Three fingers at 120 degrees grip turned parts by a round journal, 12 to 15 mm in diameter, from outside.

- Each sits on a sliding jaw whose flat top is 6.94 mm wide and reaches from 13.4 to 29.1 mm from the gripper's axis, closed. The jaw moves 2.1 mm outwards.
- Jaw top: M3 threads 17.4 and 25.4 mm from the axis, 7.2 mm deep. Each starts in a 5 H7 seat, 1.3 mm deep, for a 5 h7 centring sleeve 2.4 mm long.
- A fixed plate lies 0.4 mm below the jaw top, nearer the axis.
- Height above the jaw top: 15 mm at most. Nothing may stand proud of the gripping end.
- Gripping force up to 400 N on each finger.
- The robot feeds the journal in along the axis, slightly off centre.
- Fingers are changed in the cell and must return to the same place. Parts carry cutting oil.
- 4,500 a year.

Gripping range fixes the main size. The face lies 5.8 mm from the axis when closed, so the fingers close to 11.6 mm and open to 15.8 mm. That leaves 0.2 mm of jaw travel in reserve on the smallest journal and 0.4 mm on the largest.

A plain C45 bar is enough. It is milled from flat stock, with gripping face and sleeve seats in one set-up so that all fingers repeat, then nickel-plated against rust. The sleeve seats are 5 H7 and are masked for plating: 10 µm of nickel would take 20 µm off a bore whose whole tolerance is 12 µm.

The bar is 8 mm wide, which leaves 1 mm beside the 6 mm counterbores. At 9.3 mm high it takes a 3.3 mm counterbore that sinks the M3 head and a 1.3 mm sleeve seat, with 4.7 mm of steel between them. M3 × 12 screws then have 4.7 mm of thread in the jaw. The sleeves locate the finger; the screws only clamp it.

The nose narrows to a 4 mm flat, and a 0.8 mm chamfer at its front edge leads the journal in.

The part in FreeCAD (millimetres):

```python
"""Finger."""

import FreeCAD as App
import Part
from FreeCAD import Vector

LEAD = 0.3                      # lead-in on seats, spigots and holes
CLEAR = {2: 2.2, 2.5: 2.7, 3: 3.4, 4: 4.3}
FINGER_W, FINGER_H, FINGER_END = 8, 9.3, 29.7
GRIP_R, FINGER_NOSE = 5.8, 2    # for parts of 12 to 15 mm: they close to 11.6 and open to 15.8
FINGER_LEAD = 0.8               # leads the part in
FINGER_HOLES = (17.4, 25.4)
FINGER_CBORE_D, FINGER_CBORE = 6, 3.3
SLEEVE_D = 5
SLEEVE_SEAT = 1.3
JAW_THREAD = 3
FINGER_OUTLINE = [(GRIP_R, FINGER_NOSE - FINGER_W / 2), (GRIP_R + FINGER_NOSE, -FINGER_W / 2), (FINGER_END, -FINGER_W / 2),
                  (FINGER_END, FINGER_W / 2), (GRIP_R + FINGER_NOSE, FINGER_W / 2), (GRIP_R, FINGER_W / 2 - FINGER_NOSE)]


def prism(points, direction):
    """The closed polygon through the points, extruded."""
    return Part.Face(Part.makePolygon(points + points[:1])).extrude(direction)


# Its seat on the jaw is z = 0
finger = prism([Vector(x, y, 0) for x, y in FINGER_OUTLINE], Vector(0, 0, FINGER_H))
finger = finger.cut(prism([Vector(GRIP_R, -FINGER_W, FINGER_H - FINGER_LEAD),
                           Vector(GRIP_R + FINGER_LEAD, -FINGER_W, FINGER_H),
                           Vector(GRIP_R, -FINGER_W, FINGER_H)], Vector(0, 2 * FINGER_W, 0)))
for x in FINGER_HOLES:
    finger = finger.cut(Part.makeCylinder(CLEAR[JAW_THREAD] / 2, FINGER_H, Vector(x, 0, 0)))
    finger = finger.cut(Part.makeCylinder(FINGER_CBORE_D / 2, FINGER_CBORE, Vector(x, 0, FINGER_H - FINGER_CBORE)))
    finger = finger.cut(Part.makeCylinder(SLEEVE_D / 2, SLEEVE_SEAT, Vector(x, 0, 0)))
    finger = finger.cut(Part.makeCone(SLEEVE_D / 2 + LEAD, SLEEVE_D / 2, LEAD, Vector(x, 0, 0)))

result = finger.removeSplitter()
Part.show(result)
```
